- Seals a screw cap against the filler neck of a pesticide tank, under sloshing liquid.
- Datum: the neck's axis. The neck's rim is a flat ring from 79.4 to 84 mm in diameter.
- The cap has a round recess of 88.6 mm with a flat roof. When shut, roof and rim are 2 mm apart.
- Three small windows pierce the roof from 83 mm diameter outward. The seal must cover them over the rim.
- A 13 mm valve in the roof's middle needs air round it.
- The seal must stay in the cap when it comes off, without glue.
- The cap turns on the rim while it tightens.
- One per machine, 10,000 a year, plus spares.

With a hand-tightened cap and a moulded rim, the seal has to give way easily and make up for unevenness. Closed-cell foam does that and takes up no liquid. It is a flat ring, so a steel-rule die cuts it from 3 mm sheet.

Shut to 2 mm, it is squeezed by a third.

The outside is 89.6 mm, 1 mm over the recess, so it stays in the cap by its own grip. That also carries it over most of each window. The bore is 74 mm: the ring reaches 2.7 mm inside the rim, which allows for a cap that sits off centre, and leaves the valve free.

The foam wears as the cap turns on it. It pulls out by hand and is cheap to replace.

CAD program (CadQuery, mm):

```python
"""Cap gasket."""

import cadquery as cq

SQUEEZE = 1
NECK_D = 84
GASKET_BORE = NECK_D - 10
GASKET_T = 3

LID_BORE = NECK_D + 4.6

result = (
    cq.Workplane("XY")
    .circle((LID_BORE + SQUEEZE) / 2)
    .circle(GASKET_BORE / 2)
    .extrude(GASKET_T)
)
```
